The motor bay at a truck's tail needs a cover that one mechanic can lift off. Datum: x from the fork heel toward the tail, y from the middle, z from the floor.
- Front edge: seam with a lid at x = 524, on a support plate whose top is at z = 877.7 there and falls 3° rearward. Fixing points (544, ±65).
- Foot: just above a shelf at z = 295. Fixing points on a deck edge at x = 819.7, y = ±65, z = 359. All fixings use 10 mm sleeves.
- Sides: panels with inner faces at y = ±392, edges on the lines through (x, z) = (490, 835), (632, 822), (657, 640) and (670, 303), with the corner at (632, 822) rounded to 95 mm.
- The tiller arm's front face: x = 845 at z = 570, 809 at 770, 781 at 833, then leaning 26° forward.
- Three 22 mm panel devices at x = 615, y = -25, 20 and 65.
- 5 to 40 °C; 120 a year.

At 120 a year an injection tool for a cover this size would not pay, so I vacuum-form it from ABS. The sheet starts at 4 to 5 mm and thins to about 3 mm as it is drawn: the middle line is 790 mm long over a span of 650 mm, a stretch of 1.2 before the draw at the sides is counted. The cover is one sheet that runs from the seam over the top and down the back, open at both sides.

The middle line follows the 3° roof, then turns down to x = 820 at the foot. The turn has a 120 mm radius for a reason: a sharp corner would stand at x = 775 and z = 865, where the tiller arm is already at 766.

Toward the sides the surface falls to the panels' edges with the fourth power of y. It stays nearly flat in the middle, where the buttons sit, and the crown stiffens the sheet. The sides end at y = ±391, 1 mm inside the panels.

Four 10.5 mm holes take the sleeves, two on top and two low at the back. Three 22.5 mm holes take the panel devices.

The part in CadQuery (millimetres):

```python
"""Hood."""

from math import cos, hypot, radians, sin, tan
import cadquery as cq

REAR = (1, 0, 0)
SIDES = (-1, 1)


def spot(x, y, z, way):
    """A place whose z axis points out of the work."""
    return cq.Location(cq.Plane(origin=(x, y, z), normal=way))


SKIRT_Z = (128, 295)
WHEEL_D = 230
AXLE_Z = WHEEL_D / 2
SPUR_TOP = 169
TABLE_T = 20
TABLE_TOP = SPUR_TOP + TABLE_T
RING_W = 16
SLEW_H = 28
SLEW_STEP = 4
RING_Z = AXLE_Z + TABLE_TOP
REGISTER = 3
SLEW_TOP = RING_Z + RING_W + SLEW_H + SLEW_STEP
DECK_Z = SLEW_TOP - REGISTER
DECK_T = 20
DECK_END = 819.7
COVER_WALL, COVER_HALF, COVER_SEAM = 3, 391, 524
COVER_TOP, COVER_FALL, COVER_SECTIONS = 878, 3, 14
COVER_GAP = 0.3
SLEEVE_L = COVER_WALL + 2 * COVER_GAP


def roof(x):
    return COVER_TOP - (x - COVER_SEAM) * tan(radians(COVER_FALL))


HOOD_X = COVER_SEAM + 1
HOOD_LOW = SKIRT_Z[1] + 1
HOOD_MIDDLE = [(HOOD_X, roof(HOOD_X)), (775, roof(775), 120), (810, 660, 600), (820, 440, 1500), (820, HOOD_LOW)]
HOOD_EDGE = [(HOOD_X, 829), (630, 821, 95), (654, 640, 600), (662, 440, 1500), (665, HOOD_LOW)]
COVER_SCREW_Y, COVER_SCREW_X = 65, COVER_SEAM + 20
ROOF_NORMAL = (sin(radians(COVER_FALL)), 0, cos(radians(COVER_FALL)))
HOOD_SCREWS = [
    spot(COVER_SCREW_X, s * COVER_SCREW_Y, roof(COVER_SCREW_X), ROOF_NORMAL)
    * cq.Location((0, 0, SLEEVE_L - COVER_GAP))
    for s in SIDES
]
DECK_SCREWS = [spot(DECK_END + SLEEVE_L, s * COVER_SCREW_Y, DECK_Z + DECK_T / 2, REAR) for s in SIDES]
HOOD_STOP = spot(615, 20, roof(615) + COVER_WALL, ROOF_NORMAL)
HOOD_SELECTOR, HOOD_KEY = [cq.Location((0, s * 45, 0)) * HOOD_STOP for s in SIDES]
COVER_HOLE = 10.5
BUTTON_HOLE = 22.5


def side(y=0):
    return cq.Location(cq.Plane(origin=(0, y, 0), xDir=(1, 0, 0), normal=(0, -1, 0)))


def outline(points):
    """A polygon; a third number rounds that corner."""
    face = cq.Face.makeFromWires(cq.Wire.makePolygon([cq.Vector(p[0], p[1], 0) for p in points], close=True))
    for x, y, *radius in points:
        if radius and radius[0]:
            place = cq.Vector(x, y, 0)
            corner = min(face.Vertices(), key=lambda v: (v.Center() - place).Length)
            face = face.fillet2D(radius[0], [corner])
    return face.outerWire()


def holes(body, places, diameter, depth, start=0):
    """Holes from start to start + depth under each place."""
    for place in places:
        tool = cq.Workplane(cq.Plane(place)).workplane(offset=-start).circle(diameter / 2).extrude(-depth)
        body = body.cut(tool)
    return body


def crowned(middle, edge, y):
    """The inner line of a cover at y: it runs from the middle one to the edge one with the fourth power of y."""
    return [tuple(a + (y / COVER_HALF) ** 4 * (b - a) for a, b in zip(p, q)) for p, q in zip(middle, edge)]


def formed(middle, edge):
    """A sheet of even wall on the crowned face of its tool."""
    sections = []
    for k in range(-COVER_SECTIONS, COVER_SECTIONS + 1):
        y = k * COVER_HALF / COVER_SECTIONS
        inner, outer = crowned(middle, edge, y), []
        normals = [cq.Vector(p[1] - q[1], q[0] - p[0], 0).normalized() for p, q in zip(inner, inner[1:])]
        for (x, z, *radius), a, b, before, after in zip(inner, middle, edge, [normals[0], *normals], [*normals, normals[-1]]):
            drift = cq.Vector(b[0] - a[0], b[1] - a[1], 0) * (4 * y ** 3 / COVER_HALF ** 4)
            first, second = [COVER_WALL * hypot(1, drift.dot(normal)) for normal in (before, after)]
            step = (before + after) * ((first + second) / 2 / (1 + before.dot(after)))
            if before.dot(after) < 0.99:
                step = step + (before - after) * ((first - second) / 2 / (1 - before.dot(after)))
            outer.append((x + step.x, z + step.y, *[r + (first + second) / 2 for r in radius]))
        sections.append(outline(inner + outer[::-1]).moved(side(y)))
    return cq.Workplane(obj=cq.Solid.makeLoft(sections))


def make_hood():
    hood = formed(HOOD_MIDDLE, HOOD_EDGE)
    hood = holes(hood, HOOD_SCREWS + DECK_SCREWS, COVER_HOLE, 10, -3)
    return holes(hood, [HOOD_STOP, HOOD_KEY, HOOD_SELECTOR], BUTTON_HOLE, 10, -3)


result = make_hood()
```
